- Needed: 12,000 a year.
- Purpose: hang a spray nozzle under a drone's motor so that it pulls off outboard by hand, without tools.
- Datum: motor axis, and the underside of the rail's web; depths run down.
- Rail: channel 57.4 mm wide and 4.3 mm deep, with lips that leave 53.4 mm open. It stops the bracket 27.6 mm inboard; a sprung buckle catches it 44.2 mm outboard.
- Nozzle tube: on the motor axis, 50 mm outside, 44 mm bore, top edge at depth 102. M3 set screws come through both sides at depth 151.
- Valve: 15 mm body on an axis 62 mm outboard, its plate seated about 48 mm outboard. Two 2.9 mm tapping screws at depth 78, 12 mm each side of centre.
- The nozzle motor's lead must reach the valve plate under cover.
- Load: about 0.6 kg hanging, with rotor vibration and landing shocks.
- Wet with pesticide.

One glass-filled nylon moulding does the work of slider, arm and socket, and withstands the wet.

The top is a plate 57 mm wide and 4 mm thick, so it has 0.2 mm of play each side and 0.3 mm in height, and 1.8 mm sits over each lip. Its leading corners are bevelled to ride up onto the lips. Pads on both flanks give the fingers a hold.

Below it a hollow body with 2.6 mm walls reaches outboard to a flat seat for the valve. The hollow runs right through, so the motor's lead climbs inside and leaves by an 8 mm hole behind the valve. A 54 mm collar stops the tube. Under it a 43.4 mm spigot, 56 mm long, enters the bore with 0.3 mm of play each side, which its draft widens to 0.8 mm at the tip, and drilled dimples take the set screws' tips so that the tube cannot slip off.

The waist above the collar is an undercut, formed by two slides in the mould.

CAD program (FreeCAD, mm):

```python
"""Nozzle bracket. The origin is on the motor axis, 24 mm above the underside of the rail's web; x points outboard and z up."""

import math
import FreeCAD as App
import Part
from FreeCAD import Vector

NOZZLE_D = 50
NOZZLE_SPIGOT = 43.4
NOZZLE_Z = (-264, -126)
NOZZLE_GRUBS = (-175, -258)
BRACKET_U = 49
VALVE_Z = -102
VALVE_BOLT = 12
SLIDER_U = (-27.4, 44)
SLIDER_V = 28.5
SLIDER_Z = (-28.3, -24.3)
RAIL_WALL = 2.6
RAIL_PLAY = 0.2
RAIL_LIP = 26.7
GRUB_L = 5
X = Vector(1, 0, 0)
Y = Vector(0, 1, 0)
Z = Vector(0, 0, 1)
XY = App.Placement()
XZ = App.Placement(Vector(), App.Rotation(X, 90))  # normal -y
YZ = App.Placement(Vector(), App.Rotation(Vector(1, 1, 1), 120))  # normal +x
SIDES = (-1, 1)


def tan(a):
    return math.tan(math.radians(a))


def rect(x0, x1, y0, y1, r=0):
    return [(x0, y0, r), (x1, y0, r), (x1, y1, r), (x0, y1, r)]


def outline(corners, z, inset=0.0, on=XY):
    """A closed wire through corners (x, y, radius), drawn inset at height z over its plane."""
    points = [Vector(c[0], c[1], 0) for c in corners]
    following = points[1:] + points[:1]
    hand = math.copysign(1, sum(p.cross(q).z for p, q in zip(points, following)))
    arcs = []
    for k, p in enumerate(points):
        a, b = (p - points[k - 1]).normalize(), (following[k] - p).normalize()
        q = p + Z * z + Z.cross(a + b) * (hand * inset / (1 + a.dot(b)))
        r = corners[k][2] - inset if corners[k][2] else 0
        t = r * math.tan(a.getAngle(b) / 2)
        start, mid, end = q - a * t, q, q + b * t
        if r:
            centre = start + Z.cross(a) * (r * hand)
            mid = centre + (q - centre).normalize() * r
        arcs.append((on.multVec(start), on.multVec(mid), on.multVec(end), r))
    edges = []
    for (start, mid, end, r), after in zip(arcs, arcs[1:] + arcs[:1]):
        if r:
            edges.append(Part.Arc(start, mid, end).toShape())
        edges.append(Part.LineSegment(end, after[0]).toShape())
    return Part.Wire(edges)


def pad(corners, z0, z1, draft, on=XY):
    """An outline extruded from z0 to z1; it narrows on the way by the draft."""
    return Part.makeLoft([outline(corners, z0, 0, on), outline(corners, z1, abs(z1 - z0) * tan(draft), on)], True, True)


def cone(at, along, d, length, draft):
    return Part.makeCone(d / 2, d / 2 - length * tan(draft), length, at, along)


def drilled(at, along, d, depth):
    """The tool for a drilled hole; the depth runs to the drill's point."""
    r, point = d / 2, d / 2 / tan(59)
    shank = Part.makeCylinder(r, depth - point + 0.5, at - along * 0.5, along)
    return shank.fuse(Part.makeCone(r, 0, point, at + along * (depth - point), along))


def keyhole(r, half, tail, blend, z):
    """A circle with a tail toward +x, joined by hollow blends."""
    x = math.sqrt((r + blend) ** 2 - (half + blend) ** 2)
    centre = Vector(x, half + blend, 0)
    meet = centre * (r / (r + blend))
    mid = centre + (Vector(0, -1, 0) - centre * (1 / (r + blend))).normalize() * blend
    a, b, m, c = [[Vector(px, s * py, z) for s in SIDES]
                  for px, py in ((tail, half), (x, half), (mid.x, mid.y), (meet.x, meet.y))]
    return Part.Wire([
        Part.LineSegment(a[0], b[0]).toShape(),
        Part.Arc(b[0], m[0], c[0]).toShape(),
        Part.Arc(c[0], Vector(-r, 0, z), c[1]).toShape(),
        Part.Arc(c[1], m[1], b[1]).toShape(),
        Part.LineSegment(b[1], a[1]).toShape(),
        Part.LineSegment(a[1], a[0]).toShape(),
    ])


RAIL_OUT = SLIDER_V + RAIL_PLAY + RAIL_WALL
COLLAR_D, COLLAR_H, SPINE_Z, GRIP_Z = 54, 6, (-82, -33), (-42, -33)
VALVE_SEAT = BRACKET_U - (SLIDER_Z[1] - VALVE_Z) * tan(0.5)


def dimples(z):
    """Seats for the tips of the nozzle tube's set screws."""
    return [drilled(Vector(0, s * NOZZLE_SPIGOT / 2, z), Y * -s, 3.1, NOZZLE_SPIGOT / 2 - NOZZLE_D / 2 + GRUB_L + 0.7) for s in SIDES]


BRACKET_HOLES = [drilled(Vector(BRACKET_U, s * VALVE_BOLT, VALVE_Z), X * -1, 2.3, 9) for s in SIDES]
BRACKET_HOLES += [drilled(Vector(BRACKET_U, 0, VALVE_Z), X * -1, 8, 8)] + dimples(NOZZLE_GRUBS[0])
BRACKET_HOLES += [drilled(Vector(VALVE_SEAT - 9, s * 18, z), Y * -s, 2.3, 4) for s in SIDES for z in (VALVE_Z + 22, VALVE_Z - 4)]  # vents


def bracket_section(z, inset):
    shrink = inset + (SLIDER_Z[1] - z) * tan(0.5)
    return keyhole(26.2 - shrink, 18.5 - shrink, BRACKET_U - shrink, 5 + shrink, z)


def bracket_moulding():
    top, foot, end, (low, high) = SLIDER_Z[1], NOZZLE_Z[1], NOZZLE_GRUBS[0] - 7, SPINE_Z
    body = Part.makeLoft([bracket_section(z, 0) for z in (top, foot)], True, True)
    slider = pad([(SLIDER_U[0], SLIDER_V, 3), (SLIDER_U[1], SLIDER_V, 0), (SLIDER_U[1], -SLIDER_V, 0), (SLIDER_U[0], -SLIDER_V, 3)],
                 top, SLIDER_Z[0], 0.5)
    for s in SIDES:  # the slider's leading corners ride up onto the lips
        y = s * (RAIL_LIP - 1)
        a = Vector(SLIDER_U[0] - 1, y, SLIDER_Z[0] + 1.8)
        b = Vector(SLIDER_U[0] - 1, y, SLIDER_Z[0] - 0.3)
        c = Vector(SLIDER_U[0] + 6, y, SLIDER_Z[0] - 0.3)
        slider = slider.cut(Part.Face(Part.makePolygon([a, b, c, a])).extrude(Vector(0, s * RAIL_OUT - y, 0)))
    collar = Part.makeCone(COLLAR_D / 2 - 0.1, COLLAR_D / 2, COLLAR_H, Vector(0, 0, foot))
    collar = collar.fuse(Part.makeCone(COLLAR_D / 2, COLLAR_D / 2 - 3, 3, Vector(0, 0, foot + COLLAR_H)))
    spigot = cone(Vector(0, 0, foot), Z * -1, NOZZLE_SPIGOT, foot - end, 0.5)
    # a spine and a lug on the inboard side
    spine = pad([(0, low, 0), (6, low + 5, 0), (6, high - 5, 0), (0, high, 0), (-6, high - 5, 0), (-6, low + 5, 0)], -24.6, -28.6, 42, YZ)
    lug = cone(Vector(-24.6, 0, foot + COLLAR_H), X * -1, 11, 4, 42)
    # finger pads
    grips = [pad(rect(-10, 10, *GRIP_Z, 3), s * 23.8, s * 27.2, 25, XZ) for s in SIDES]
    for shape in [slider, collar, spigot, spine, lug] + grips:
        body = body.fuse(shape).removeSplitter()

    body = body.cut(Part.makeLoft([bracket_section(z, 2.6) for z in (top, foot + 2.6)], True, True))
    body = body.cut(cone(Vector(0, 0, foot + 3), Z * -1, NOZZLE_SPIGOT - 6.8, foot + 3 - end, 0.5))
    for s in SIDES:
        body = body.fuse(pad(rect(VALVE_SEAT - 6, VALVE_SEAT - 1, s * (VALVE_BOLT - 3), s * (VALVE_BOLT + 4.5)), foot + 2, VALVE_Z + 4, 0.5))
    return body.removeSplitter()


bracket = bracket_moulding()
for hole in BRACKET_HOLES:
    bracket = bracket.cut(hole)

result = bracket.removeSplitter()
Part.show(result)
```
